One of two side mounts that carry a 16 g camera on a quadcopter and keep rotor vibration out of the picture.
- Datum: the deck's upper face, at the front fixing hole. The second hole is 14.5 mm behind it. Screws of 2 mm come up through the 2 mm deck.
- The camera's side face is 2.75 mm inboard of the line of holes.
- The camera turns about an M2 thread, 3.5 mm deep, in that face. The thread is 4.9 mm behind the front hole and 8.6 mm above the deck.
- The angle is set by hand from level to 20 degrees up, and then stays put.
- At 500 Hz at most a tenth of the deck's vibration may reach the camera.
- A crash loads each mount with 3.4 N.
- 400 a year.

To pass only a tenth at 500 Hz, the camera must swing below about 150 Hz. With 8.2 g on each side, that allows 7 N/mm at most. A stiff bracket is far above it, so the mount itself is the spring.

I mould it in TPU. A 1.1 mm arch spans the mount, and the camera's screw passes a boss that hangs from the arch in an open window. I estimate 3 N/mm, which gives 96 Hz and about 4%. This needs a test, because the solid front foot also touches the camera's side and may rub. In a crash the arch gives about 1 mm.

The body is 5.5 mm thick, so its inner side lies against the camera, and one M2 x 8 screw clamps the angle by friction. The feet are solid round two 1.6 mm pilot holes, 4.6 mm deep, for thread-forming screws. The part lies on its side in the mould, so window and pivot hole open straight.

CAD program (build123d, mm):

```python
"""Camera cheek. The camera hangs on the boss under the soft arch: 3 N/mm a cheek, so it swings at 96 Hz and gets 4% of the rotors' 500 Hz.
The origin lies on the deck's upper face, in the line of the fixing holes and 36.9 mm behind the front one. The front is toward -x."""

from build123d import *

M2_CLEAR = 2.2
M2_PILOT = 1.6
PIVOT_X, PIVOT_H = -32, 8.6
CHEEK_T, CHEEK_FRONT, CHEEK_REAR = 5.5, -39.2, -20
CHEEK_SIDE_H, CHEEK_H, ARCH_T, CHEEK_BOSS_R = 6.8, 10.9, 1.1, 2.4
CHEEK_WINDOW = [(-37.4, 12, 0), (-37.4, 6.6, 0.4), (-35, 5.6, 1.5), (-34.3, 2, 0.5), (-25, 2, 0.5), (-24.6, 5.4, 1.5), (-22.3, 6.8, 0.5), (-22.3, 12, 0)]
CHEEK_SCREWS_X = (-36.9, -22.4)
PILOT_DEPTH = 4.6
UP = (Align.CENTER, Align.CENTER, Align.MIN)


def outline(corners):
    """A face through corners (x, y, radius)."""
    with BuildSketch(mode=Mode.PRIVATE) as shape:
        with BuildLine():
            Polyline(*[corner[:2] for corner in corners], close=True)
        make_face()
        for x, y, radius in corners:
            if radius:
                fillet(shape.vertices().sort_by_distance((x, y, 0))[0], radius)
    face = shape.sketch.face()
    return face if face.normal_at().Z > 0 else -face


middle, length = (CHEEK_FRONT + CHEEK_REAR) / 2, CHEEK_REAR - CHEEK_FRONT
rise = CHEEK_H - CHEEK_SIDE_H
arch_r = (length ** 2 / 4 + rise ** 2) / (2 * rise)
with BuildSketch() as window:
    add(outline(CHEEK_WINDOW))
    with Locations((middle, CHEEK_H - arch_r)):
        Circle(arch_r - ARCH_T, mode=Mode.INTERSECT)
    with Locations((PIVOT_X, PIVOT_H)):
        Circle(CHEEK_BOSS_R, mode=Mode.SUBTRACT)
with BuildPart() as cheek:
    with BuildSketch(Plane.XZ) as side:
        with Locations((middle, 0)):
            Rectangle(length, 2 * CHEEK_H, align=(Align.CENTER, Align.MIN))
        with Locations((middle, CHEEK_H - arch_r)):
            Circle(arch_r, mode=Mode.INTERSECT)
        fillet(side.vertices().filter_by(lambda v: abs(v.Y - CHEEK_SIDE_H) < 0.01), 2)
        add(window.sketch, mode=Mode.SUBTRACT)
        with Locations((PIVOT_X, PIVOT_H)):
            Circle(M2_CLEAR / 2, mode=Mode.SUBTRACT)
    extrude(amount=CHEEK_T / 2, both=True)
    with BuildSketch():
        with Locations((middle, 0)):
            RectangleRounded(length + 0.02, CHEEK_T + 0.02, 1.2)
    extrude(amount=CHEEK_H + 1, mode=Mode.INTERSECT)
    with Locations(*[(x, 0) for x in CHEEK_SCREWS_X]):
        Cylinder(M2_PILOT / 2, PILOT_DEPTH, align=UP, mode=Mode.SUBTRACT)

result = cheek.part
```
